The main tube of a rod gripper is open at both ends, and mud and water would collect inside. Each end has to be closed for good.

- Datum: the tube's axis, at its end face.
- The tube is mild steel, 88.9 mm across with a 3 mm wall, cut square.
- A 12.7 mm plate is already welded round the tube. Its near side is 12 mm back from the end.
- A drill rod passes alongside, parallel to the tube. Its surface comes within 112 mm of the axis.
- The tube's end gets knocked against racks. It carries no other load.
- The gripper is painted as a whole.
- Need: 3,000 a year, two for each gripper.

A disc on the end face closes the tube without any fitting inside it. It is laser-cut from 6.35 mm mild steel, twice the tube's wall, because this is the surface that meets the racks. It is welded on and painted with the frame.

Its diameter is 86 mm. Its rim stands on the middle of the tube's 3 mm wall, and a small fillet runs round it on the tube's end face, where the torch comes from the front and the next plate isn't in its way. The ledge there is 1.45 mm wide, so the weld's throat is only about 1 mm, but it runs for 270 mm, and a knock on the end goes straight into the tube's wall. A disc of 108 mm would leave a ledge of 9.5 mm round the tube, for a plain fillet weld in the corner behind the disc. With the next plate already welded 12 mm away, that weld can't be made soundly all round: on the rod's side the plate reaches over 100 mm from the axis, and a torch, some 16 mm wide at its nozzle, can't lean into the corner. At 86 mm, the rim stays 69 mm clear of the passing rod.

A 6 mm hole in the middle lets hot air escape while the second end is welded shut. Without it, the trapped air would blow through the last of the weld. Left open, it would let water in through 6 mm, and neither end would be closed for good. So once the tube has cooled, both holes are filled with weld and ground flush, before the gripper is painted. Each takes a few seconds, which hardly warms the air inside.

The part in build123d (millimetres):

```python
"""Beam cap."""

from dataclasses import dataclass
from functools import cache
from build123d import *

STRAP = 6.35
PITCH = {3: 0.5, 4: 0.7, 5: 0.8, 6: 1, 8: 1.25, 10: 1.5, 12: 1.75, 16: 2, 20: 2.5, 24: 3}
Z = Vector(0, 0, 1)
SUB = Mode.SUBTRACT


def outline(corners, plane=Plane.XY):
    """A face through corners (x, y) or (x, y, radius)."""
    face = Face(Wire.make_polygon([c[:2] for c in corners]))
    for corner in (c for c in corners if len(c) > 2):
        face = face.fillet_2d(corner[2], [face.vertices().sort_by_distance(corner[:2])[0]])
    return plane * (face if face.normal_at().Z > 0 else -face)


def spun(corners, at=Location()):
    """A solid of revolution about Z through corners (radius, z) or (radius, z, fillet)."""
    return at * Solid.revolve(outline(corners, Plane.XZ), 360, Axis.Z)


@dataclass
class Holes:
    """Drilled holes. thread: the tapped length of an M d thread; fine: its pitch, if not coarse;
    sink: diameter and height of a spot face above the place."""
    name: str
    places: list
    d: float
    depth: float
    thread: float = 0
    sink: tuple = ()
    ream: bool = False
    above: float = 0
    fine: float = 0

    @property
    def drill(self):
        return round(self.d - (self.fine or PITCH[self.d]) + 0.01, 1) if self.thread else self.d

    def solids(self):
        r, core = self.d / 2, self.drill / 2
        top = self.sink[1] + 1 if self.sink else self.above + 0.5
        mouth = [(r, 0), (self.sink[0] / 2, 0), (self.sink[0] / 2, top)] if self.sink else [(r, top)]
        tapped = [(core, -self.thread), (r, -self.thread)] if self.thread else []
        hole = spun([(0, -self.depth - 0.6 * core), (core, -self.depth), *tapped, *mouth, (0, top)])
        return [at * hole for at in self.places]


def tapped(name, places, size, length, fine=0, **more):
    return Holes(name, places, size, length + 3 * (fine or PITCH[size]), length, fine=fine, **more)


def machine(features):
    for drilled in (False, True):
        if cuts := [solid for feature in features if isinstance(feature, Holes) == drilled for solid in feature.solids()]:
            add(cuts, mode=SUB)


@dataclass
class Plate:
    """A flat piece on z = 0: its outline (corners, a face or a diameter), cut holes (x, y, diameter), windows, and drilled holes."""
    thickness: float
    rim: object
    holes: tuple = ()
    windows: tuple = ()
    drilled: tuple = ()

    def blank(self):
        with BuildSketch() as flat:
            if isinstance(self.rim, list):
                add(outline(self.rim))
            elif isinstance(self.rim, Face):
                add(self.rim)
            else:
                Circle(self.rim / 2)
            for x, y, d in self.holes:
                with Locations((x, y)):
                    Circle(d / 2, mode=SUB)
            for window in self.windows:
                add(outline(window), mode=SUB)
        return flat.sketch.face()


def cut_out(plate):
    with BuildPart() as piece:
        extrude(plate.blank(), plate.thickness, dir=Z)
        machine(plate.drilled)
    return piece.part


# The rim stands on the middle of the tube's wall, to be welded from the front. The vent hole is filled with weld once the tube is cool
BEAM_CAP = Plate(STRAP, 86, [(0, 0, 6)])


@cache
def make_beam_cap():
    return cut_out(BEAM_CAP)


result = make_beam_cap()
```
